The job: hold a switch box's cover shut unless the contacts are open. The lever turns on a 10 mm post, which is the datum; x points to the cover, y to its hinge.

Cover: a keeper plate fills y -7.8 to -5.5. Its window starts at x 103.1 and is 10.5 mm long and 8 mm wide. The cover moves along +x to open, and must still be able to snap shut over the lever.

Crank: at OFF its round horn bears at x 20.8, y -46.7 and holds the lever clear. Away from OFF it lets go.

Spring: 12 mm outside, 10 mm inside, 28 mm long at OFF, 13 N. It stands on the back wall's inner face (x -55.4) at y -46.8.

The 1.5 mm back wall has slots 3.6 mm wide at y -11 to 9 and -56.6 to -39.5, for guiding the lever and ending its swing.

A hand pull on the cover puts 430 N on the lever. 3,000 a year.

All contacts lie in one plane, so a flat lever does everything. It is laser cut from 3.04 mm S355, tumbled and zinc plated.

At OFF the barb's tip stops 2.5 mm short of the keeper. When the crank lets go, the spring turns the lever 4 degrees. The tip moves about 7 mm, through the window and 2.6 mm beyond the plate. The cover can then lift about 3 mm. Its pull passes the pivot on the side that draws the barb further in. A slope on the barb's outer side lets a closing cover push it aside.

The arm is 12 mm wide. 430 N, up to 16 mm off its centre line, gives about 110 MPa.

Two tails run through the back wall's slots and keep the lever from tipping on its post. One is 14 mm wide and meets its slot's end at 4 degrees. The other is 8.6 mm wide and also centres the spring.

CAD program (build123d, mm):

```python
"""Interlock lever."""

from math import cos, radians, sin
from build123d import *

SHEET = 1.52
PLATE = 3.04
PLAY = 0.3
AXIS_X = 90
AXIS_Y = 102
SWING, FLIGHT, THROW, DEAD_CENTRE, WIND_UP = 72, 42, 50, 108, 64
CAM_SWING = SWING + FLIGHT
CAM_OFF = DEAD_CENTRE + WIND_UP
PICK_UP = CAM_OFF - CAM_SWING + THROW  # direction of the crank's horn at OFF, in degrees from x
POST_R = 107
PIN = 10
HORN = 14
HORN_R = 54
RETURN_LENGTH = 28
NIB = 4.3
LEVER_TAIL = 7
LEVER_SPRING = 157
KEEPER_Y = 196
KEEPER_X = 160
HOOK_PLAY = 2.5
CUT = Mode.SUBTRACT


def about_axis(radius, angle):
    return AXIS_X + radius * cos(radians(angle)), AXIS_Y + radius * sin(radians(angle))


def turned(points, angle):
    return [Vector(point).rotate(Axis.Z, angle) for point in points]


POST_X, POST_Y = about_axis(POST_R, DEAD_CENTRE)
HORN_ROOT, HORN_TIP = turned([(x, -(PIN + HORN) / 2) for x in (0, HORN_R)], PICK_UP)


def outline(points, corner=0):
    with BuildSketch() as shape:
        with BuildLine():
            Polyline(points, close=True)
        make_face()
        if corner:
            fillet(shape.vertices(), corner)
    return shape.sketch


def panel(x0, x1, y0, y1, corner=0):
    return outline([(x0, y0), (x1, y0), (x1, y1), (x0, y1)], corner)


pad = AXIS_X + HORN_TIP.X - HORN / 2 - POST_X
barb, keeper = KEEPER_X + HOOK_PLAY - POST_X, KEEPER_Y - POST_Y
seat, spring, tip = SHEET + RETURN_LENGTH - POST_X, LEVER_SPRING - POST_Y, keeper - HOOK_PLAY
with BuildPart() as lever:
    with BuildSketch():
        Circle(13)
        add([panel(-8 - POST_X, 0, -LEVER_TAIL, LEVER_TAIL, 2), panel(-9, 11, spring, 0)])
        add(outline([(0, keeper - 21), (barb + 11, keeper - 21), (barb + 11, keeper - 18), (barb + 3, tip),
                     (barb, tip), (barb, keeper - 9), (0, keeper - 9)], 0.5))
        add([panel(seat, pad, spring - 7, spring + 7, 0.5), panel(-8 - POST_X, seat + 2, spring - NIB, spring + NIB, 1)])
        Circle((PIN + PLAY) / 2, mode=CUT)
    extrude(amount=PLATE / 2, both=True)

result = lever.part
```
